- Bearing for the upright pivot of a dozer blade. One sits in each end of a steel sleeve, 118 mm long and 52 mm outside, with 42 mm seats.
- It runs on a 34.9 mm steel pin, with 0.1 mm of play.
- Outside each end of the sleeve a fixed steel thrust ring, 40 mm inside and 95 mm outside, faces the bush. There is 3.6 mm from sleeve to ring, of which 0.6 should stay as play.
- The lower bush carries the blade's weight down onto its ring.
- Load across the pin: up to 50 kN in steady work, 95 kN in a blow.
- Motion: slow swings of 29° each way.
- Grease arrives from a 4 mm cross hole in the pin, 7 mm above the middle of the sleeve, and must reach both bushes.
- Grit, water, frost. 400 a year.

Slow swings under high load, with grease and some dirt, suit phosphor bronze on a steel pin. It is turned from thick-walled tube.

The barrel of the bush is 50 mm long and the collar adds 3 mm. With its chamfers taken off, the bore bears over 51.4 mm, so a 95 kN blow gives 95,000 / (35 × 51.4) = 53 MPa. Two such bushes leave 18 mm free in the middle of the sleeve, which holds the grease.

The outside is 42.07 mm, a 0.07 mm press in its seat. Pressing closes the bore by about 0.05 mm, so I turn it to 35.05 and it ends at 35.0, which gives the play on the pin.

The collar is 52 mm across, like the sleeve. It lies between sleeve and ring, so the weight rests on bronze and the bush can walk neither way. Chamfers of 0.8 mm lead the bush into its seat and the pin into the bush.

The model, in CadQuery:

```python
"""Bush. Its collar lies between sleeve and thrust ring, so it can walk neither way."""

import cadquery as cq

SEAT_D = 42
BUSH_L, BUSH_PRESS, COLLAR_D, COLLAR_T = 50, 0.07, 52, 3
BUSH_CLOSE = 0.05  # the bore closes by so much as the bush is pressed in
KING_D = 35

bore = KING_D + BUSH_CLOSE
collar = cq.Workplane("XY").circle(COLLAR_D / 2).extrude(COLLAR_T)
result = (
    cq.Workplane("XY")
    .circle((SEAT_D + BUSH_PRESS) / 2)
    .extrude(-BUSH_L)
    .union(collar)
    .faces(">Z")
    .workplane()
    .hole(bore)
    .faces("<Z")
    .edges()
    .chamfer(0.8)
    .faces(">Z")
    .edges(cq.selectors.RadiusNthSelector(0))
    .chamfer(0.8)
)
```
